- One half of a ball bearing's outer track in a conveyor roller. The track is split at the plane of the balls, which is the datum for heights.
- Balls: fourteen of 4 mm, no cage, on an 18.5 mm circle. Leave 0.06 mm between a centred ball and the track.
- The opposite half meets this one at height 0.
- Cup: 36.05 mm bore. It must grip and centre this part.
- At height 5 mm this part is clamped endwise, either by a shield's edge (34.7 to 35.9 mm diameter) or by lugs reaching 0.5 mm in from the bore.
- A hub of 16.5 mm diameter stands still inside and may shift 0.15 mm sideways. No contact.
- Free height near the hub: 7.4 mm.
- Load: 250 N radial, nearly all on one ball, at 240 rpm.
- The maker can't grind.
- Yearly need: 200,000.

Two hundred thousand a year, without grinding, points to a pressing: 1 mm 16MnCr5 strip, drawn, restruck to size track and skirt together, pierced and case hardened. One shape serves both sides.

The flank is hollow, with a 3 mm radius. A ball of 2 mm radius then spreads its load further than on a plain cone. A centred ball faces it at 50°; under load the ball takes up the play and touches at about 46°. Contact pressure is estimated at 3300 MPa, still to be tested.

From the flank the strip bends, on a 2.5 mm radius, into a flat web that meets the other half, then into a skirt up to 5 mm. The skirt is 36.11 mm outside, so it grips the cup over its straight 2.5 mm, and its end takes the clamping.

The 17.5 mm hole leaves 0.5 mm round the hub, more than the 0.15 mm shift.

The part in FreeCAD (millimetres):

```python
"""Race half. Ring with a hollow flank inside and a skirt outside; two, web to web, form the outer track."""

import FreeCAD as App
import Part
from FreeCAD import Vector
from math import asin, cos, pi, radians, sin

SEAT_D = 38
BALL_D = 4
BALL_CIRCLE = 18.5
BALL_PLAY = 0.06  # to each track
TRACK_R, CONTACT_ANGLE = 3, 50  # each hollow flank of the outer track
GAP_D = 17.5  # running gap round the hub
RACE_T, RACE_BEND = 1, 1.5
RACE_FIT = 0.06  # skirts tight in the casing
CASING_TOP = 8
CORNER_R = 3
CASING_T = 1
PRESS_FIT = 0.05  # casing in the tube, sized after filling; the zinc adds 0.03
CASING_D = SEAT_D + PRESS_FIT
CASING_BORE = CASING_D - 2 * CASING_T
RACE_D = CASING_BORE + RACE_FIT
SKIRT_H = CASING_TOP - CORNER_R


def polar(centre, radius, angle):
    """Point in the XZ plane at an angle from +x round a centre."""
    return centre + Vector(radius * cos(angle), 0, radius * sin(angle))


def arc(centre, radius, start, end):
    """Arc in the XZ plane between two angles."""
    return Part.Arc(*[polar(centre, radius, a) for a in (start, (start + end) / 2, end)]).toShape()


def race_form(skin, mouth=SKIRT_H):
    """All that lies within the race half's track side (skin 0) or its back (skin RACE_T)."""
    shift, contact = TRACK_R - BALL_D / 2 - BALL_PLAY, radians(CONTACT_ANGLE)
    wall = RACE_D / 2 - skin
    flank_r = TRACK_R + skin
    bend_r = RACE_BEND + RACE_T - skin

    # The inner bend touches both the hollow flank and the web
    flank = Vector(BALL_CIRCLE / 2 - shift * cos(contact), 0, -shift * sin(contact))
    lean = asin((skin + bend_r - flank.z) / (flank_r + bend_r))
    inner_bend = polar(flank, flank_r + bend_r, lean)
    outer_bend = Vector(wall - bend_r, 0, skin + bend_r)

    crown = flank.z + flank_r
    section = Part.Wire([
        Part.LineSegment(Vector(0, 0, crown), Vector(flank.x, 0, crown)).toShape(),
        arc(flank, flank_r, pi / 2, lean),
        arc(inner_bend, bend_r, pi + lean, 3 * pi / 2),
        Part.LineSegment(Vector(inner_bend.x, 0, skin), Vector(outer_bend.x, 0, skin)).toShape(),
        arc(outer_bend, bend_r, -pi / 2, 0),
        Part.LineSegment(Vector(wall, 0, outer_bend.z), Vector(wall, 0, mouth)).toShape(),
        Part.LineSegment(Vector(wall, 0, mouth), Vector(0, 0, mouth)).toShape(),
        Part.LineSegment(Vector(0, 0, mouth), Vector(0, 0, crown)).toShape(),
    ])
    return Part.Face(section).revolve(Vector(0, 0, 0), Vector(0, 0, 1), 360)


track, back = race_form(0), race_form(RACE_T)
race = track.cut(back)
race = race.cut(Part.makeCylinder(GAP_D / 2, SKIRT_H))

result = race
Part.show(result)
```
